A gimbal camera's body must hold a module that gives off 2 W and keep it cool in still air at 40 °C. From the crossing of the pitch axis (x) and the viewing axis (y, rearward), the module is a stack up to 22 mm square whose heat pad, 12 × 12 × 1.5 mm uncompressed, starts at y = 16.2. A front bezel, 33 mm square outside, meets the body at y = −17 with a 26.7 × 30.1 mm spigot and takes two 1.7 mm screws from below at (±4.5, −13.8), its tab resting at z = −15.2. On the pitch axis a drive hub seats at x = 15.5 and a bearing pin at x = −15.5, both 20.6 mm across with three M1.6 screws on an 8 mm radius; the module's lead enters through the pin. Round each of the two, a plastic collar 27.2 mm across is glued to the body's side. Nothing may reach beyond a 27 mm radius about the pitch axis, and 100 bodies are needed a year.

The body is the heat sink, so it is aluminium 6061-T6, milled and anodised dark grey to radiate better. About 4,000 mm² stays exposed. At 13 W/m²K, 2 W warms it by 38 K, to about 78 °C. Bare metal burns skin within a second from 65 to 70 °C, so the body gets some 10 K too hot to touch, and plain metal wouldn't say so. A hot-surface sign 12 mm high is therefore laser-marked after anodising, light on the dark grey, on the front half of its top: the gimbal's fork hides the back, and its yaw arm hangs over the top's rear half. The manual's writer is asked to say that the camera must cool before it is handled.

The outside is a 33 mm rounded square, 36 mm long. The room, 27 × 30.4 mm, is milled from the front with 6.5 mm corners and a 2.3 mm floor radius, which end mills can reach. Its floor at y = 17.5 squeezes the pad to 1.3 mm.

The sides are 3 mm thick where the hubs sit. Each seat is a 20.8 mm recess, 1 mm deep, which centres the hub and leaves 2 mm for the screws.

The drive's screws go in from inside. Three 3.8 mm holes in the opposite wall, between the pin's tapped holes, let a driver pass right across. A 7 mm hole there takes the lead. Two small seats below hold the bezel's screw heads.

The model, in build123d:

```python
"""Camera housing."""

import math
from build123d import *

PITCH_FACE = 29
CAMERA_W = 33
CAMERA_R = 7.5
CAMERA_SEAM = -17
CAMERA_BACK = 19
CAMERA_BACK_R = 4
CAMERA_ROOM, CAMERA_ROOM_R, CAMERA_FLOOR, CAMERA_FLOOR_R = (27, 30.4), 6.5, 17.5, 2.3
BEZEL_SCREWS = (-4.5, 4.5)
BEZEL_SCREW_Y = -13.8
BEZEL_SEAT = 0.3 - CAMERA_W / 2
BEZEL_SEAT_D = 4
SEAM = (6.2, 6.8)
HUB_PILOT_D = 20.8
ROTOR_FACE = 13.5
JOINT_SCREW_R = 8
JOINT_SCREW_ANGLES = (60, 180, 300)
JOINT_HOLE = 1.9
LEAD_HOLE = 7
DRIVER_HOLE = 3.8
IDLER_SCREW_ANGLES = (0, 120, 240)


def polar(radius, angle):
    return radius * math.cos(math.radians(angle)), radius * math.sin(math.radians(angle))


def posts(d, z0, z1, at=((0, 0),), plane=Plane.XY, mode=Mode.ADD, bore=0):
    with BuildSketch(plane.offset(z0)) as sketch:
        with Locations(*at):
            Circle(d / 2)
            if bore:
                Circle(bore / 2, mode=Mode.SUBTRACT)
    extrude(sketch.sketch, z1 - z0, mode=mode)


def holes(d, z0, z1, at=((0, 0),), plane=Plane.XY):
    posts(d, z0, z1, at, plane, Mode.SUBTRACT)


def pads(size, z0, z1, at=((0, 0),), plane=Plane.XY, corner=0, mode=Mode.ADD):
    with BuildSketch(plane.offset(z0)) as sketch:
        with Locations(*at):
            RectangleRounded(*size[:2], corner) if corner else Rectangle(*size[:2])
    extrude(sketch.sketch, z1 - z0, mode=mode)


JOINT_HOLES = [polar(JOINT_SCREW_R, a) for a in JOINT_SCREW_ANGLES]
IDLER_HOLES = [polar(JOINT_SCREW_R, a) for a in IDLER_SCREW_ANGLES]
PITCH_JOINT = Plane((PITCH_FACE, 0, 0), (0, 1, 0), (-1, 0, 0))
IDLER_JOINT = Plane((-PITCH_FACE, 0, 0), (0, 1, 0), (1, 0, 0))


def camera_section(y, width):
    """A rounded square with slightly bowed sides."""
    with BuildSketch(Plane.XZ.offset(-y)) as sketch:
        with BuildLine():
            for angle in range(45, 405, 90):
                ThreePointArc(polar(0.665 * width, angle), polar(width / 2, angle + 45), polar(0.665 * width, angle + 90))
        make_face()
        fillet(sketch.vertices(), CAMERA_R * width / CAMERA_W)
    return sketch.sketch


def camera_body():
    with BuildPart() as part:
        extrude(camera_section(CAMERA_BACK, CAMERA_W), CAMERA_BACK - CAMERA_SEAM)
        fillet(part.faces().sort_by(Axis.Y)[-1].edges(), CAMERA_BACK_R)
    return part.part


# Aluminium: it is the camera's heat sink.
# It gets too hot to touch: after anodising, a hot-surface sign 12 mm high is laser-marked on the front half of its top (+z).
bezel_screws = [(x, BEZEL_SCREW_Y) for x in BEZEL_SCREWS]
with BuildPart() as part:
    add(camera_body())
    with BuildPart(mode=Mode.SUBTRACT) as room:
        pads(CAMERA_ROOM, -CAMERA_FLOOR, -CAMERA_SEAM, plane=Plane.XZ, corner=CAMERA_ROOM_R)
        fillet(room.faces().sort_by(Axis.Y)[-1].edges(), CAMERA_FLOOR_R)
    for joint in (PITCH_JOINT, IDLER_JOINT):
        holes(HUB_PILOT_D, SEAM[1], ROTOR_FACE, plane=joint)
    holes(JOINT_HOLE, ROTOR_FACE, PITCH_FACE, JOINT_HOLES, PITCH_JOINT)
    holes(1.6, ROTOR_FACE, PITCH_FACE, IDLER_HOLES, IDLER_JOINT)
    holes(LEAD_HOLE, ROTOR_FACE, PITCH_FACE, plane=IDLER_JOINT)
    holes(DRIVER_HOLE, ROTOR_FACE, PITCH_FACE, JOINT_HOLES, IDLER_JOINT)  # the driver's way to the pitch rotor's screws
    holes(2, -CAMERA_W / 2, 0, bezel_screws)
    holes(BEZEL_SEAT_D, -CAMERA_W / 2, BEZEL_SEAT, bezel_screws)

result = part.part
```
